- Four of these carry a shaking table above the plate that drives it, through openings in a spill tray.
- Datum: the drive plate's top face. The table's underside is 46 mm above it.
- The plate is 8 mm thick with a 6.6 mm hole under each post. The table is 3 mm thick with a hole countersunk for a flush M4 screw.
- Each post moves round a 20 mm circle inside a fixed collar of 44 mm bore.
- Load: 550 N sideways, turning at 500 rpm, shared by the four. Its centre is 80 mm above the table, which adds up to 140 N along each post, up and down in turn; the posts stand 204 x 270 mm apart.
- The table comes off from above for cleaning; the post must then stay tight on the plate.
- Wet with culture medium and 70% ethanol, at up to 80 °C.
- 6,000 a year.

The post sweeps 10 mm out from the collar's centre, so its radius must stay well under 12 mm. At 16 mm diameter it leaves 4 mm.

Each post takes about 140 N. As a cantilever 46 mm long that is 6.3 N m, or 16 MPa at the foot, where the thread bore has already been taken out. The load along the post adds less than 1 MPa. Strength isn't the issue; the wet surroundings choose stainless steel.

I cut it from bright bar and leave the diameter as it comes, so only the ends are machined. The lower thread is M6, 15 mm deep, and the upper M4, 11 mm deep. The larger screw, locked, holds the post when the M4 is undone from above. The drilled holes leave 15 mm of solid metal between them, so nothing leaks through the post.

The model, in build123d:

```python
"""Table post."""

from build123d import *

CUT = Mode.SUBTRACT
PLATE_Z, PLATE_T = 89, 8
TABLE_Z = 146
TABLE_T = 3
POST_D = 16
POST_L = TABLE_Z - TABLE_T - PLATE_Z - PLATE_T


def rod(d, z0, z1, mode=Mode.ADD):
    with Locations((0, 0, (z0 + z1) / 2)):
        Cylinder(d / 2, abs(z1 - z0), mode=mode)


def holes(places, d, depth=4):
    with Locations(*places):
        rod(d, -depth, depth, CUT)


with BuildPart() as post:
    rod(POST_D, 0, POST_L)
    for z, d, depth in ((POST_L, 4, 11), (POST_L, 3.3, 13), (0, 6, 15), (0, 5, 18)):  # the locked M6 below holds it while the table's M4 is undone
        holes([(0, 0, z)], d, depth)

result = post.part
```
